Inside the socket of a prosthetic hand, the back of the wearer's remaining palm bears against a hard printed roof, with up to about 15 N when a weight hangs in the fingers. Starting at the roof's rear rim on its crown line, the first 1.2 mm are rounded and the roof then runs nearly straight for about 30 mm before it dips; across, its middle 40 mm follow an arc of 33 mm radius. Some 32 mm are free under the crown for a 30 mm wrist, sweat is normal, and the workshop needs 20 a year of whatever cushions this roof.

With 32 mm free and a 30 mm wrist, there are 2 mm to spend, so the liner is 2 mm foam. It must be a closed-cell one, such as EVA or polyethylene, since open cells would soak up the sweat and hold it against the skin. A thicker sheet would squeeze the wrist at the mouth.

It is a plain rectangle cut from self-adhesive sheet. The roof is curved one way only over its first 30 mm, so a flat blank lies down without folds. It is 28 mm long and starts just ahead of the rounded rim, which keeps its edge from being rubbed loose when the hand goes in.

Across, it covers 76° of the 33 mm arc, about 41 mm wide, where the back of the palm touches. The contact is some 28 × 44 mm along the curve, so 15 N press with only about 12 kPa.

CAD program (build123d, mm):

```python
"""Palm liner. Sticks in the palm's roof. Its origin is the rear end of its crown."""

import math
from build123d import *

LINER_T = 2
PALM_LINER_L, PALM_LINER_R, PALM_LINER_ARC = 28, 33, 76


def tan(degrees):
    return math.tan(math.radians(degrees))


with BuildPart() as part:
    with BuildSketch(Plane.YZ):
        with Locations((0, -PALM_LINER_R)):
            Circle(PALM_LINER_R)
            Circle(PALM_LINER_R - LINER_T, mode=Mode.SUBTRACT)
        half = 2 * PALM_LINER_R * tan(PALM_LINER_ARC / 2)
        Polygon((0, -PALM_LINER_R), (half, PALM_LINER_R), (-half, PALM_LINER_R), align=None, mode=Mode.INTERSECT)
    extrude(amount=PALM_LINER_L)

result = part.part
```
